This disc carries two bonded brake linings, each 92 × 76 × 1 mm, and turns with a motor shaft at up to 3000 rpm; when the brake closes it passes 25.5 N m from them to a splined hub. The hub has 20 straight-sided teeth between radii 22.2 and 24.7 mm, 3.8 mm wide at the root and 2.4 at the tip, and reaches from 0.5 mm behind the disc's middle plane to 15.5 mm in front. Over the first 1.5 mm at its rear end, which enters the disc, the teeth step in by 0.2 mm a side and taper to 0.6 mm wide at a tip radius of 23.8 mm. Over both linings the pack must measure 5 mm, since that sets the air gap; an armature with a 52 mm bore closes from behind and a fixed plate with a 68 mm bore stands in front, with free space inside that bore to 10 mm from the middle plane. The disc slides 0.1 mm on the hub, which enters it unseen at assembly, 20,000 times a year.

Only the linings rub, so the carrier can be light. I press it from phenolic (bakelite), which forms the spline in the mould, then face both sides, because its thickness sets the air gap.

Under the linings it is 3 mm thick, making 5 mm with them. A 0.4 mm step at 75.8 mm diameter centres each lining and stays below its surface.

The web alone, 3.8 mm thick inside the linings, would give the teeth little length, so a 56 mm boss rises through the fixed plate's bore to 7.5 mm from the middle plane. About 5 mm of full tooth engages. At 25.5 N m the 20 teeth share about 1090 N, or 54 N each on roughly 12 mm²: near 4.5 MPa if the whole length bore. At first it does not: for the mould's sake the grooves open by 0.9° a side toward the boss's end, 0.08 mm over those 5 mm, so the hub bears at the rear end of its full teeth. Taking 1 mm of length there, 54 N on 2.4 mm² makes about 23 MPa. A new disc bears on less, since the groove opens 0.016 mm over that 1 mm and the flank must first bed in by as much. Moulded phenolic stands some 150 MPa in compression, at which 0.15 mm of length carries the 54 N, so the dent stays shallow; that leaves room for uneven sharing.

The spline has 0.1 mm of play so that the disc can slide. Over its last 1.5 mm at the boss's end the teeth narrow, which leads the hub in from some positions, but not from all. Where the two sets of ends overlap, near 23.6 mm radius, the disc's teeth are still 1.7 mm wide and the hub's 0.7 mm: 2.4 mm of a 7.4 mm pitch, so about one time in three they meet end to end and stop. One time in three more, the tapers turn the shaft but leave it some 0.1 mm short when the hub's full teeth arrive, and the 0.2 mm step there can catch on the ends of the disc's teeth. So I don't leave the hub to find its own way in: while the brake is pushed on lightly, its springs hold the disc and the free shaft is turned from its outer end, 9° to each side. That sweeps a whole pitch of 18°, so from any start the teeth come into line and drop in, with no need to see them. Sharper teeth on the disc would not spare this step: even on a knife edge, the hub's 0.6 mm flats would stop about one time in twelve.

The model, in CadQuery:

```python
"""Friction disc."""

from math import cos, radians, sin, tan
import cadquery as cq

FRICTION_T, FRICTION_BOSS, LINING_T, LINING_D, LINING_BORE = 5, (56, 7.5), 1, 92, 76
SPLINES, SPLINE_ROOT, SPLINE_TIP, SPLINE_PLAY = 20, 22.2, 24.7, 0.1
SPLINE_LEAD, SPLINE_POINT = 1.5, 0.9       # the teeth of hub and disc taper to blunt ends: over this length, and by this much a side; the shaft is turned to and fro to mesh them


def slope(angle, length):
    return tan(radians(angle)) * abs(length)


def turned(point, angle):
    """A point turned about the axis."""
    x, y = point
    return x * cos(radians(angle)) - y * sin(radians(angle)), x * sin(radians(angle)) + y * cos(radians(angle))


def spline(play=0):
    """The outline of the brake's straight-flanked spline."""
    tooth = [(SPLINE_ROOT + play, -1.9 - play), (SPLINE_TIP + play, -1.2 - play), (SPLINE_TIP + play, 1.2 + play), (SPLINE_ROOT + play, 1.9 + play)]
    return [turned(p, k * 360 / SPLINES) for k in range(SPLINES) for p in tooth]


CARRIER_FACE, LINING_PILOT_R = FRICTION_T / 2 - LINING_T, LINING_BORE / 2 - 0.1
FRICTION_WEB = CARRIER_FACE + 0.4

boss_r, top = FRICTION_BOSS[0] / 2, FRICTION_BOSS[1]
side = [(LINING_PILOT_R, FRICTION_WEB), (LINING_PILOT_R, CARRIER_FACE), (LINING_D / 2 - 0.05, CARRIER_FACE)]
disc = (
    cq.Workplane("XZ")
    .polyline([(0, top), (boss_r - 0.2, top), (boss_r, FRICTION_WEB), *side, (LINING_D / 2, 0), *[(r, -z) for r, z in side[::-1]], (0, -FRICTION_WEB)])
    .close()
    .revolve(360, (0, 0), (0, 1))
    .edges(cq.selectors.RadiusNthSelector(1))  # the foot of the boss
    .fillet(1)
)

plays = ((-top, 0), (0, 0), (top - SPLINE_LEAD, slope(0.7, top - SPLINE_LEAD)), (top, SPLINE_POINT))  # straight, then drafted, then tapered
outlines = [cq.Wire.makePolygon([(x, y, z) for x, y in spline(SPLINE_PLAY + more)], close=True) for z, more in plays]

result = disc.cut(cq.Workplane(obj=cq.Solid.makeLoft(outlines, True)))
```
